Two spray pumps and a flow meter hang beneath a drone's front tray on one support. Take as datum the tray's underside, the centre line, and the upright plane against which the pumps' rear faces bolt. The tray offers M4 through-bolts 12 and 36 mm forward of that plane, at ±30 mm. Each pump weighs 0.39 kg, is 52 mm wide and has its axis 30 mm forward, at ±36 mm; its four M4 threads lie 20 mm either side of the axis, 60.5 and 106.5 mm down. The meter, 0.06 kg, sits behind the pumps on two M3 threads on the centre line, 71.5 and 95.5 mm down. The site is wet with farm chemicals, and the volume is 400 a year.

Pumps on one side and a meter on the other call for a single upright wall with a flange to the tray. One bend makes both, so the hanger is laser cut from 2 mm 5052-H32, an alloy that bends well, and anodised. The inner bend radius is 2 mm.

The sheet is 130 mm wide, which covers both pumps, 124 mm over their outer sides. The wall reaches 116.5 mm below the tray, 10 mm past the lowest pump screws. The flange runs forward over the pumps, so its bolts stand almost above their weight.

The bend carries 0.84 kg at about 31 mm: 8.2 × 31 = 254 N mm. Over a modulus of 130 × 2² / 6 = 87 mm³ that is 3 MPa in level flight, which leaves ample room for vibration and hard landings. The meter's screws pass through from the pumps' side, between the two pumps.

CAD program (CadQuery, mm):

```python
"""Pump hanger. x runs across the drone from its centre line, y aft and z up: the tray's underside is at z = 474.5, the plane of the pumps' rear faces at y = -130."""

import cadquery as cq

ARM_Z = 500  # arm axes and the middle of the frame, above the floor
FRAME_H, PLATE_T = 48, 1.5
FRAME_LOW = ARM_Z - FRAME_H / 2
TRAY_Z = FRAME_LOW - PLATE_T
CLEAR = {3: 3.4, 4: 4.5, 5: 5.5, 6: 6.6}  # clearance holes


def grid(xs, ys):
    return [(x, y) for x in xs for y in ys]


def pm(value):
    return value, -value


HANGER_SCREWS = grid((-142, -166), pm(30))
SHEET_T = 2  # sheet is bent to an inner radius of its thickness

PUMP_AT, PUMP_FOOT, PUMP_SCREWS = (-160, 36, 306), 30, grid(pm(20), (62, 108))
HANGER_W = 130
METER_Z, METER_SCREWS = 391, grid([0], pm(12))

WALL_Y = PUMP_AT[0] + PUMP_FOOT
WALL_LOW = PUMP_AT[2] + 52
BEND_Y, BEND_Z = WALL_Y - SHEET_T, TRAY_Z - 2 * SHEET_T  # the bend's axis

tray = cq.Workplane("XY", origin=(0, 0, TRAY_Z))
wall = cq.Workplane("XZ", origin=(0, WALL_Y, 0))

result = (
    cq.Workplane("YZ")
    .moveTo(-176, TRAY_Z)
    .lineTo(BEND_Y, TRAY_Z)
    .tangentArcPoint((WALL_Y + SHEET_T, BEND_Z), relative=False)
    .lineTo(WALL_Y + SHEET_T, WALL_LOW)
    .lineTo(WALL_Y, WALL_LOW)
    .lineTo(WALL_Y, BEND_Z)
    .tangentArcPoint((BEND_Y, TRAY_Z - SHEET_T), relative=False)
    .lineTo(-176, TRAY_Z - SHEET_T)
    .close()
    .extrude(HANGER_W / 2, both=True)
    .copyWorkplane(tray)
    .pushPoints([(y, x) for x, y in HANGER_SCREWS])
    .circle(CLEAR[4] / 2)
    .cutBlind(-SHEET_T)
    .copyWorkplane(wall)
    .pushPoints([(y + dy, PUMP_AT[2] + z) for y in pm(PUMP_AT[1]) for dy, z in PUMP_SCREWS])
    .circle(CLEAR[4] / 2)
    .cutBlind(-SHEET_T)
    .copyWorkplane(wall)
    .pushPoints([(y, METER_Z + z) for y, z in METER_SCREWS])
    .circle(CLEAR[3] / 2)
    .cutBlind(-SHEET_T)
)
```
